- Side wall of a delivery robot's covered tub; carries two outer wheel bearings and one edge of the deck.
- Datum: ground under the robot's middle; x fore and aft, z up. The wall's outer face is 260 mm from the centre plane.
- The tub's 2.5 mm floor strip runs at z 160 to x ±420, climbs at 60° to x ±495, z 290, then upright to z 494.
- Axles at x ±352.5, z 203, each with a turning 25 mm sleeve through the wall. Bearing studs: M10, 45 mm either side.
- Each axle must slide 3 mm towards the middle and 13 mm away.
- Inside the wall, a 3 mm plate 137 mm long carries each bearing's studs, slides with them and covers the slots. The studs' locknuts are tightened to 30 N m. An M6 jack screw backs each bearing against its chain's pull towards the middle; its 16 mm lug is welded to the wall's outer face at x ±282, z 203.
- Deck seal at z 494: foam line 21 mm inside the outer face, with 26 mm eyes round M6 bolts at x ±100 and ±300. The end walls' own seats reach 22 mm inward.
- Each bearing passes on up to 2.9 kN along x.
- Outdoors, in rain. 120 a year.

The wall has to close a tub, let two bearings slide and seat a seal. One laser-cut blank of 5052-H32 with a single bend does the last two, and closes the tub once the stud plates cover its slots. At 2.5 mm it matches the floor strip, so the long weld joins equal thicknesses, and its 5 mm corners follow the strip's outer bends.

Each axle slot is 44 x 28 mm: 16 mm of travel plus a width that clears the 25 mm sleeve by 1.5 mm all round. The stud slots are 26.5 x 10.5 mm, which leaves webs of 9.75 mm between slots. They reach up to 9.75 mm past the bearing's 113 mm flange, so it takes the plates inside to keep the rain out. The slots lie along the 2.9 kN and can't hold it; the clamping does. If the locknuts' nylon eats a third of the 30 N m, each stud still pulls 20 / (0.2 x 0.010) = 10 kN, and two hold 3 kN at a friction of 0.15, with the jack screw behind them.

The top folds inward as a 34 mm ledge. That is the 21 mm to the seal line plus half a 26 mm eye, so the foam is supported everywhere. Four 8.7 mm holes take clinch nuts M6. The ledge is 945 mm long and stops 0.5 mm short of the end walls' seats. These gaps and the 2 mm bend reliefs beside them reach past the foam line, so they are welded tight and ground flush. Powder coat follows welding.

The part in CadQuery (millimetres):

```python
"""Tub side. Side wall with the outer bearings' slots; its ledge carries the deck.

x runs fore and aft from the robot's middle, y is the height above the ground, and z points outward from the wall's outer face at z = 0.
"""

from math import radians, sqrt, tan
import cadquery as cq

T_TUB = 2.5
T_BODY = 2
CORNER_GAP = 0.5
CLINCH = {4: (5.4, 7.9, 2), 5: (6.4, 8.7, 2), 6: (8.7, 11, 4)}  # hole, body, height
FOAM_GAP = 4
WHEELBASE = 705
TYRE_D = 406
AXLE_Z = TYRE_D / 2
TUB_X, TUB_Y, TUB_Z, KNEE_Z = 495, 260, 160, 290
UNDERCUT = 60
DECK_Z = 500
TUB_TOP = DECK_Z - T_BODY - FOAM_GAP
FLOOR_X = TUB_X - (KNEE_Z - TUB_Z) / tan(radians(UNDERCUT))
LEDGE = 34
END_LEDGE = 22
GASKET_Y = 239
BOLT_X = (-300, -100, 100, 300)
BEARING_PITCH = 90
AXLE_HOLE = 28
AXLE_TRAVEL, STUD_SLOT = (-3, 13), 10.5  # an axle slides in to close its chain, and out as that wears; the whole travel takes up more than two links


def mirrored(*points):
    """An outline that is symmetric about y, from its right half."""
    return [*points, *[(-x, y) for x, y in reversed(points) if x]]


TUB_OUTLINE = mirrored((FLOOR_X, TUB_Z), (TUB_X, KNEE_Z), (TUB_X, TUB_TOP))
BEARING_STUDS = [(s * BEARING_PITCH / 2, 0) for s in (-1, 1)]

# Slots for both axles and their bearings' studs
low, high = AXLE_TRAVEL
axles = [(s * (WHEELBASE + low + high) / 2, AXLE_Z) for s in (-1, 1)]
studs = [(x + dx, y + dy) for x, y in axles for dx, dy in BEARING_STUDS]

side = (
    cq.Workplane("XY")
    .polyline(TUB_OUTLINE)
    .close()
    .extrude(-T_TUB)
    .edges("|Z")
    .fillet(2 * T_TUB)
    .copyWorkplane(cq.Workplane("XY"))
    .pushPoints(axles)
    .slot2D(high - low + AXLE_HOLE, AXLE_HOLE)
    .cutBlind(-T_TUB)
    .copyWorkplane(cq.Workplane("XY"))
    .pushPoints(studs)
    .slot2D(high - low + STUD_SLOT, STUD_SLOT)
    .cutBlind(-T_TUB)
)

# Room for the ledge, with a bend relief at each end
width = 2 * (TUB_X - END_LEDGE - CORNER_GAP)
relief = 2
radius = 2 * T_TUB  # outside of the bend
bend_y = TUB_TOP - radius
root_y = bend_y - T_TUB
room = (
    cq.Workplane("XY", origin=(0, root_y, 0))
    .box(width + 2 * relief, TUB_TOP - root_y + 5, 4 * T_TUB, centered=(True, False, True))
)

# The ledge's section, from the foot of the reliefs round the bend
inside = radius - T_TUB
ledge = (
    cq.Workplane("YZ")
    .moveTo(root_y, 0)
    .lineTo(bend_y, 0)
    .threePointArc((bend_y + radius / sqrt(2), -radius + radius / sqrt(2)), (TUB_TOP, -radius))
    .lineTo(TUB_TOP, -LEDGE)
    .lineTo(TUB_TOP - T_TUB, -LEDGE)
    .lineTo(TUB_TOP - T_TUB, -radius)
    .threePointArc((bend_y + inside / sqrt(2), -radius + inside / sqrt(2)), (bend_y, -T_TUB))
    .lineTo(root_y, -T_TUB)
    .close()
    .extrude(width / 2, both=True)
)
bolts = (
    cq.Workplane("XZ", origin=(0, TUB_TOP, 0))
    .pushPoints([(x, GASKET_Y - TUB_Y) for x in BOLT_X])
    .circle(CLINCH[6][0] / 2)
    .extrude(T_TUB)
)

result = side.cut(room).union(ledge.cut(bolts))
```
